- Carries the rear bearing of a servo motor, and the encoder with its cover.
- Datum: joint with the housing, on the shaft axis; distances run rearward.
- Housing: bore 75 mm; four M4 screws on an 82 mm circle from 31°; a 3 mm dowel on the same circle at -31°.
- Bearing: 35 mm outside, 11 wide, from 1 to 12 mm. It must float along the shaft against a wave washer that needs a 1.5 mm gap. 120 N across.
- Shaft: 15 mm thick up to 13 mm, then 9 mm thick and passing through.
- Cover: joint at 17 mm, bore 62 mm; four M3 screws on a 75 mm circle at 45°, a 3 mm dowel 36 mm below the axis.
- Encoder mount: two M3 screws at 21.5 mm, 26 mm to each side.
- Earth screw M4, facing forward, at 4 mm, 28 mm below the axis.
- Outline: 80 mm square; past its corners goes the hex key for the motor's four M5 or M6 mounting bolts, on a 90 mm circle at 45°.
- Sealed to IP65; 20,000 a year.

Bearing and housing must share one axis, so the 35 mm seat and the 74.97 mm pilot both open forward and can be turned in one clamping. Everything else favours a die casting in A380: boss, six ribs, lugs and posts come out of the mould.

The seat ends at 13.5 mm, which leaves the washer its 1.5 mm behind the bearing. A tapered hole, 18 mm at its wider end, passes the shaft.

A 5 mm plate takes the M4 screws. Behind it the body shrinks to a 72 mm round with four lugs for the cover. The rear pilot, 61.97 mm, stands 4.5 mm high. Both pilots have grooves that squeeze a 1.5 mm O-ring by 20%.

The encoder's posts rise to 21.5 mm inside the rear pilot. Their holes are blind and leave only 0.95 mm of metal under the drill's point, so drilling depth has to be watched.

CAD program (build123d, mm):

```python
"""Rear shield.

z runs rearward from the motor's mounting face, so the joint with the housing lies at z = 107; y is up, and x points right as seen from behind.
"""

import math
from functools import cache
from build123d import *

FRAME = 80
TIE_R, TIE_ANGLE = 41, 31  # the M4 shield screws
HOUSING_END = 107
SHIELD_END = 124
HOUSING_FLAT = 26
STOCK, DRAFT_OUT, DRAFT_IN = 0.5, 1.5, 3  # die castings
LEAD_IN, REGISTER_PLAY = 0.5, 0.03
CLEAR = {2.5: 2.9, 3: 3.4, 4: 4.5}
PITCH = {2.5: 0.45, 3: 0.5, 4: 0.7, 5: 0.8}
REAR_BEARING, REAR_BEARING_Z = (15, 21.4, 35, 11), 108  # 6202
REGISTER_L = 5
REGISTER_WALL = 2.8
RING_GROOVE_W = 2
RING_GROOVE_DEPTH = 1.2
RING_LAND = 1.2
RIB_T = 2.4
REAR_PLATE_T, REAR_CORNER_FLOOR, REAR_BODY_D = 5, 33, 72
REAR_BOSS_D, REAR_BOSS_Z, REAR_HOLE, WAVE_GAP = 41, 106, 18, 1.5
EARTH_BOSS_R, EARTH_BOSS_D, EARTH_BOSS_Z = 28, 8, 111
COVER_BORE, PILOT_L, PILOT_WALL = 62, 4.5, 3.2
LUG_R, LUG_D, LUG_THREAD = 37.5, 8, 7  # the M3 cover screws
DOWEL = (3, 8)
DOWEL_DEPTH = 4.5
DOWEL_HOLE = 3.2
DOWEL_EAR_D = 6.6
POST_X, POST_D, POST_THREAD, POST_DRILL = 26, 7, 5.5, 6.3  # seats of the encoder's spring plate
STATOR_D = 75
PLATE_Z = SHIELD_END + PILOT_L
BOTTOM = (Align.CENTER, Align.CENTER, Align.MIN)
CUT = Mode.SUBTRACT


def slope(degrees):
    return math.tan(math.radians(degrees))


def polar(r, degrees):
    return r * math.cos(math.radians(degrees)), r * math.sin(math.radians(degrees))


def around(r, count, start=0):
    return [polar(r, start + k * 360 / count) for k in range(count)]


def spun(corners, degrees):
    c, s = polar(1, degrees)
    return [(x * c - y * s, x * s + y * c, *rest) for x, y, *rest in corners]


def outline(corners, plane=Plane.XY):
    """A face through corners (x, y) or (x, y, radius)."""
    area = sum(a[0] * b[1] - a[1] * b[0] for a, b in zip(corners, corners[1:] + corners[:1]))
    with BuildSketch(plane) as face:
        Polygon(*[c[:2] for c in (corners if area > 0 else corners[::-1])], align=None)
        for radius in sorted({c[2] for c in corners if len(c) > 2}):
            spots = [c[:2] for c in corners if c[2:] == (radius,)]
            fillet([v for v in face.vertices() if any(math.dist((v.X, v.Y), p) < 1e-4 for p in spots)], radius)
    return face.sketch


def turned(corners, mode=Mode.ADD):
    """Revolves corners (r, z) or (r, z, radius) about z."""
    revolve(outline(corners, Plane.XZ), Axis.Z, mode=mode)


def ring(inner, outer, z0, z1, mode=Mode.ADD):
    turned([(inner / 2, z0), (outer / 2, z0), (outer / 2, z1), (inner / 2, z1)], mode)


def pins(spots, d, z0, z1, draft=0, mode=Mode.ADD):
    """Pins of diameter d at z0 that narrow toward z1 by the draft."""
    far = d / 2 - abs(z1 - z0) * slope(draft)
    with Locations(*[(x, y, min(z0, z1)) for x, y in spots]):
        if draft:
            Cone(*((d / 2, far) if z1 > z0 else (far, d / 2)), abs(z1 - z0), align=BOTTOM, mode=mode)
        else:
            Cylinder(d / 2, abs(z1 - z0), align=BOTTOM, mode=mode)


def tapped(places, d, thread, drill):
    """Blind tapped holes that run along -z of each place, with the tap drill's point."""
    core = (d - PITCH[d]) / 2
    with BuildPart(mode=Mode.PRIVATE) as hole:
        turned([(0, 0), (d / 2, 0), (d / 2, -thread), (core, -thread), (core, -drill), (0, -drill - core * slope(31))])
    with Locations(*places):
        add(hole.part, mode=CUT)


def drilled(places, d, depth):
    """Blind holes that run along -z of each place, with the drill's point."""
    with BuildPart(mode=Mode.PRIVATE) as hole:
        turned([(0, 0), (d / 2, 0), (d / 2, -depth), (0, -depth - d / 2 * slope(31))])
    with Locations(*places):
        add(hole.part, mode=CUT)


def facing(point, way):
    return Location(Plane(point, z_dir=way))


def flipped(z):
    """A sketch plane at z that looks toward -z."""
    return Plane((0, 0, z), x_dir=(1, 0, 0), z_dir=(0, 0, -1))


def register(d, root, end):
    """The outline of a turned pilot from its root to its end, with O-ring groove and lead-in."""
    r, way = (d - REGISTER_PLAY) / 2, math.copysign(1, end - root)
    near, far, floor = root + way * RING_LAND, root + way * (RING_LAND + RING_GROOVE_W), d / 2 - RING_GROOVE_DEPTH
    return [(r, root), (r, near), (floor, near), (floor, far), (r, far), (r, end - way * LEAD_IN), (r - 2 * LEAD_IN, end + way * LEAD_IN)]


def ribs(count, radii, root, top, start=0):
    """Drafted radial ribs between a bearing boss and the wall round it."""
    plane = Plane.XY.offset(root) if top > root else flipped(root)
    with BuildSketch(plane) as feet:
        with PolarLocations(sum(radii) / 2, count, start):
            Rectangle(radii[1] - radii[0], RIB_T + abs(top - root) * slope(DRAFT_IN))
    extrude(feet.sketch, abs(top - root), taper=DRAFT_IN)


TIES = around(TIE_R, 4, TIE_ANGLE)
LUGS = around(LUG_R, 4, 45)
PLATE_POSTS = around(POST_X, 2)
HOUSING_DOWEL, COVER_DOWEL = polar(TIE_R, -TIE_ANGLE), (0, -REAR_BODY_D / 2)
SWING_R = FRAME * 0.75  # clears the plate's corners


def body_corners(floor, grooves=()):
    """The body's section: a square whose corners are cut away to pass the hex key for the motor's mounting bolts."""
    side = FRAME / 2
    half = [c for a, b, deep in grooves for c in ((side, a, 0.3), (side - deep, a, 0.4), (side - deep, b, 0.4), (side, b, 0.3))]
    half += [(side, HOUSING_FLAT, 1), (floor, HOUSING_FLAT, 3)]
    quarter = half + [(y, x, r) for x, y, r in reversed(half)]
    return [c for k in range(4) for c in spun(quarter, 90 * k)]


WAVE_SEAT = REAR_BEARING_Z + REAR_BEARING[3] + WAVE_GAP
EARTH_BOSS = (0, -EARTH_BOSS_R)  # the earth core enters at the top of the housing; its way down here gives it the slack to fit the shield


@cache
def rear_shield_casting():
    front, end, plate, lean = HOUSING_END - STOCK, HOUSING_END - REGISTER_L, HOUSING_END + REAR_PLATE_T, slope(DRAFT_IN)
    back, boss_r, seat_r = SHIELD_END + STOCK, REAR_BOSS_D / 2, REAR_BEARING[2] / 2 - STOCK * 0.6
    wall_r, pilot_r = STATOR_D / 2 - REGISTER_WALL - STOCK, COVER_BORE / 2 - PILOT_WALL
    with BuildPart() as shield:
        extrude(outline(body_corners(REAR_CORNER_FLOOR), Plane.XY.offset(front)), plate - front, taper=DRAFT_OUT + 0.5)
        pins([(0, 0)], STATOR_D + 2.4 * STOCK, front, end, DRAFT_IN)
        pins([(0, 0)], REAR_BODY_D + 0.6, plate, back, DRAFT_OUT)
        pins(LUGS, LUG_D + 0.2, plate, back, DRAFT_OUT)
        pins([COVER_DOWEL], DOWEL_EAR_D + 0.6, plate, back, DRAFT_OUT)
        pins([(0, 0)], COVER_BORE + 2.4 * STOCK, back, PLATE_Z + STOCK, DRAFT_IN)
        pins([(0, 0)], 2 * pilot_r, PLATE_Z + STOCK, SHIELD_END, DRAFT_IN + 1, CUT)
        pins(PLATE_POSTS, POST_D + 0.6, SHIELD_END, PLATE_Z + STOCK, DRAFT_IN + 1)
        turned([(0, end), (wall_r, end), (wall_r - (WAVE_SEAT - end) * lean, WAVE_SEAT, 1.2), (boss_r + (WAVE_SEAT - REAR_BOSS_Z) * lean, WAVE_SEAT, 1.2),
                (boss_r, REAR_BOSS_Z), (seat_r, REAR_BOSS_Z), (seat_r - (WAVE_SEAT - REAR_BOSS_Z) * slope(2.5), WAVE_SEAT - STOCK), (0, WAVE_SEAT - STOCK)], CUT)
        pins([(0, 0)], REAR_HOLE, SHIELD_END, WAVE_SEAT - STOCK, DRAFT_IN + 1, CUT)
        ribs(6, (boss_r - 1, wall_r + 1), WAVE_SEAT + STOCK, plate, 30)
        pins([EARTH_BOSS], EARTH_BOSS_D + 1, WAVE_SEAT + STOCK, EARTH_BOSS_Z, DRAFT_IN)
    return shield.part


seat_r, end = REAR_BEARING[2] / 2, HOUSING_END - REGISTER_L
with BuildPart() as shield:
    add(rear_shield_casting())
    turned([(SWING_R, HOUSING_END), *register(STATOR_D, HOUSING_END, end), (SWING_R, end - LEAD_IN)], CUT)
    turned([(SWING_R, SHIELD_END), *register(COVER_BORE, SHIELD_END, PLATE_Z), (SWING_R, PLATE_Z + LEAD_IN)], CUT)
    ring(0, COVER_BORE, PLATE_Z, PLATE_Z + 1, CUT)
    turned([(0, REAR_BOSS_Z), (seat_r + LEAD_IN, REAR_BOSS_Z), (seat_r, REAR_BOSS_Z + LEAD_IN), (seat_r, WAVE_SEAT), (0, WAVE_SEAT)], CUT)
    pins(TIES, CLEAR[4], HOUSING_END, HOUSING_END + REAR_PLATE_T, mode=CUT)
    pins([HOUSING_DOWEL], DOWEL_HOLE, HOUSING_END, HOUSING_END + REAR_PLATE_T, mode=CUT)
    drilled([Pos(*COVER_DOWEL, SHIELD_END)], DOWEL[0], DOWEL_DEPTH)
    tapped([Pos(x, y, SHIELD_END) for x, y in LUGS], 3, LUG_THREAD, LUG_THREAD + 1.5)
    tapped([Pos(x, y, PLATE_Z) for x, y in PLATE_POSTS], 3, POST_THREAD, POST_DRILL)
    tapped([facing((*EARTH_BOSS, EARTH_BOSS_Z), (0, 0, -1))], 4, LUG_THREAD, LUG_THREAD + 2)

result = shield.part
```
